- Centre of a drive wheel on a tennis court robot, between a metal hub and a rubber tyre.
- Datum: the hub's inboard face, z outward along the axle.
- Hub: 25 mm diameter up to z 10, then a pilot of 12 mm up to z 13; four M3 threads on a 19 mm circle. The shaft ends at z 14.8.
- Tyre: 90 mm outside, 18 mm wide from z 0; bore 70.1 mm, opened to 74.1 mm over the outermost 2 mm.
- Carries about 35 N of weight, and 1.9 N m at motor stall.
- Visible from outside; dust and ball fluff.
- 240 needed yearly, without money for a mould.

With no mould to pay for and light loads, I print the core in ABS. It is printed on its outer face, so the visible side is flat and the pocket behind it is open upward.

The rim is 3 mm thick and 18 mm wide. A lip 2 mm high at the outer edge fits the tyre's step and stops it from creeping outward. The tyre is glued on: at stall the joint carries 1.9 / 0.035 = 54 N, spread right round the rim.

A 3 mm web at the outer face joins rim and boss, with six ribs of 2 mm behind it. Keeping the web outside leaves room for the hub within the wheel's width.

The boss is 29 mm across and rests on the hub's face. Its blind seat, 12.3 mm wide and 5.6 mm deep, takes pilot and shaft end and leaves the middle closed to fluff. At stall each of the four screws passes about 50 N.

The part in CadQuery (millimetres):

```python
"""Drive core."""

from math import cos, radians, sin
import cadquery as cq

CLEAR = {2.2: 2.4, 2.5: 2.7, 2.9: 3.2, 3: 3.4, 4: 4.5, 5: 5.5, 6: 6.6}  # clearance holes
WHEEL_W = 18
WHEEL_CORE_D = 70
HUB_D = 25
HUB_L = 10
HUB_PILOT = (12, 3)
HUB_PCD = 19
HUB_HOLES = (45, 135, 225, 315)
RIM_T, RIM_LIP = 3, 2


def polar(r, angle):
    return r * cos(radians(angle)), r * sin(radians(angle))


d = WHEEL_CORE_D
width = WHEEL_W

r, boss, seat = d / 2, HUB_D / 2 + 2, HUB_PILOT[0] / 2 + 0.15
core = (
    cq.Workplane("XZ")
    .polyline([(seat, HUB_L + 0.5), (seat + 0.5, HUB_L), (boss, HUB_L), (boss, width - RIM_T), (r - RIM_T, width - RIM_T), (r - RIM_T, 0), (r - 0.6, 0), (r, 0.6),
               (r, width - RIM_LIP), (r + RIM_LIP, width - RIM_LIP), (r + RIM_LIP, width), (0, width), (0, HUB_L + 5.6), (seat, HUB_L + 5.6)])
    .close()
    .revolve(360, (0, 0, 0), (0, 1, 0))
)
ribs = (
    cq.Workplane("XY", origin=(0, 0, HUB_L + 1))
    .polarArray((boss + r - RIM_T) / 2, 0, 360, 6)
    .rect(r - RIM_T - boss + 2, 2)
    .extrude(width - HUB_L - 2)
)
holes = (
    cq.Workplane("XY")
    .pushPoints([polar(HUB_PCD / 2, angle) for angle in HUB_HOLES])
    .circle(CLEAR[3] / 2)
    .extrude(width)
)

result = core.union(ribs).cut(holes)
```
